- Links the shoulders of a small toy figure to its jaw. Both neighbours offer only grooves.
- Datum: the vertical axis. Below is a plate whose groove is open to the back and stops a stud head of about 4.1 mm on the axis; its floor is flat, 2.7 mm deep. Above is a 15 mm cube with a through groove on the same axis, running front to back.
- Both grooves are 4 mm round, centred 2.1 mm under the face, with 3 mm mouths.
- The two faces may be up to 8 mm apart.
- A child's push on the head bends the lower joint with up to 0.3 N m.
- Put together and taken apart by hand, indoors.
- 20,000 a year.

With a groove above and a groove below, the link needs a stud on each face. Both are 4.09 mm across, so they grip their 4 mm channels by friction. At 2.55 mm high they clear the 2.7 mm floor.

The body matches the cube above at 15 x 15 mm and is 5 mm thick. The full width gives the stud a 7.5 mm lever to the edge: 300 N mm / 7.5 = 40 N, or under 5 MPa on the 2.9 mm square neck.

PA6 takes repeated sliding without cracking. The block is injection moulded and parted through its studs, so their undercuts need no slides. Two pockets, 5.5 x 2.2 mm and 12.6 mm deep, core it from the back. They leave outer walls of 1.4 mm and a 1.2 mm web in the middle, and the front stays closed.

The model, in FreeCAD:

```python
"""Neck block."""

import math
import FreeCAD as App
import Part
from FreeCAD import Vector

GRID = 15
HALF = GRID / 2
PLATE_T = 5
POCKET_DRAFT, POCKET_R, FLOOR_R = 1, 0.9, 0.4
EDGE_R = 0.2
WALL = 1.2
TIGHT = 0.09  # on the diameter of the studs; the moulds of all faces that grip are tuned to +-0.03
CHANNEL_D = 4
CHANNEL_AT = 2.1  # its centre under the face
STUD_W = CHANNEL_D + TIGHT
STUD_NECK = 2.9
STUD_H = 2.55
STUD_CORNER = 0.4  # lead-in on the head's four corners
NECK_POCKET_W, NECK_POCKET_H = 5.5, 2.2
X, Y, Z = Vector(1, 0, 0), Vector(0, 1, 0), Vector(0, 0, 1)


def face(at, out, along):
    """A place on a face: Z points out of it, X runs in the direction "along"."""
    return App.Placement(at, App.Rotation(along, out.cross(along), out))


def stud():
    """The system's stud on z = 0: its head fits the groove both ways round."""
    r = STUD_W / 2
    neck = STUD_NECK / 2
    neck_top = CHANNEL_AT - math.sqrt(r**2 - neck**2)
    top = math.sqrt(r**2 - (STUD_H - CHANNEL_AT) ** 2)
    right = Part.Arc(Vector(neck, 0, neck_top), Vector(r, 0, CHANNEL_AT), Vector(top, 0, STUD_H))
    left = Part.Arc(Vector(-top, 0, STUD_H), Vector(-r, 0, CHANNEL_AT), Vector(-neck, 0, neck_top))
    outline = Part.Wire([
        Part.makeLine(Vector(-neck, 0, 0), Vector(neck, 0, 0)),
        Part.makeLine(Vector(neck, 0, 0), Vector(neck, 0, neck_top)),
        right.toShape(),
        Part.makeLine(Vector(top, 0, STUD_H), Vector(-top, 0, STUD_H)),
        left.toShape(),
        Part.makeLine(Vector(-neck, 0, neck_top), Vector(-neck, 0, 0)),
    ])
    along_y = Part.Face(outline).extrude(Y * (2 * STUD_W)).translated(Y * -STUD_W)
    head = along_y.common(along_y.rotated(Vector(), Z, 90))
    across_corners = (STUD_W - STUD_CORNER) * math.sqrt(2)
    corners = Part.makeBox(across_corners, across_corners, GRID,
                           Vector(-across_corners / 2, -across_corners / 2, -GRID / 2))
    return head.common(corners.rotated(Vector(), Z, 45))


def rounded_rectangle(length, width, radius, z):
    """A centred rectangle with round corners at height z."""
    x, y = length / 2 - radius, width / 2 - radius
    centres = [(x, y), (-x, y), (-x, -y), (x, -y)]
    arcs = [Part.makeCircle(radius, Vector(cx, cy, z), Z, 90 * i, 90 * (i + 1))
            for i, (cx, cy) in enumerate(centres)]
    edges = []
    for i, arc in enumerate(arcs):
        following = arcs[(i + 1) % 4]
        edges += [arc, Part.makeLine(arc.Vertexes[-1].Point, following.Vertexes[0].Point)]
    return Part.Wire(edges)


def pocket(length, width, depth):
    """A cored pocket under z = 0."""
    inset = depth * math.tan(math.radians(POCKET_DRAFT))
    floor = rounded_rectangle(length - 2 * inset, width - 2 * inset, POCKET_R - inset, -depth)
    mouth = rounded_rectangle(length, width, POCKET_R, 0)
    cutter = Part.makeLoft([floor, mouth], True, True)
    floor_edges = [e for e in cutter.Edges if abs(e.CenterOfMass.z + depth) < 1e-4]
    return cutter.makeFillet(FLOOR_R, floor_edges)


block = Part.makeBox(GRID, GRID, PLATE_T, Vector(-HALF, -HALF, -PLATE_T / 2))
block = block.makeFillet(EDGE_R, block.Edges)

neck_pocket = pocket(NECK_POCKET_W, NECK_POCKET_H, GRID - 2 * WALL)
for side in (-1, 1):
    at = Vector(side * (NECK_POCKET_W + WALL) / 2, HALF, 0)
    block = block.cut(neck_pocket.transformed(face(at, Y, X).toMatrix()))

studs = [stud().transformed(face(Z * (end * PLATE_T / 2), Z * end, X).toMatrix()) for end in (1, -1)]
result = block.multiFuse(studs).removeSplitter()
Part.show(result)
```
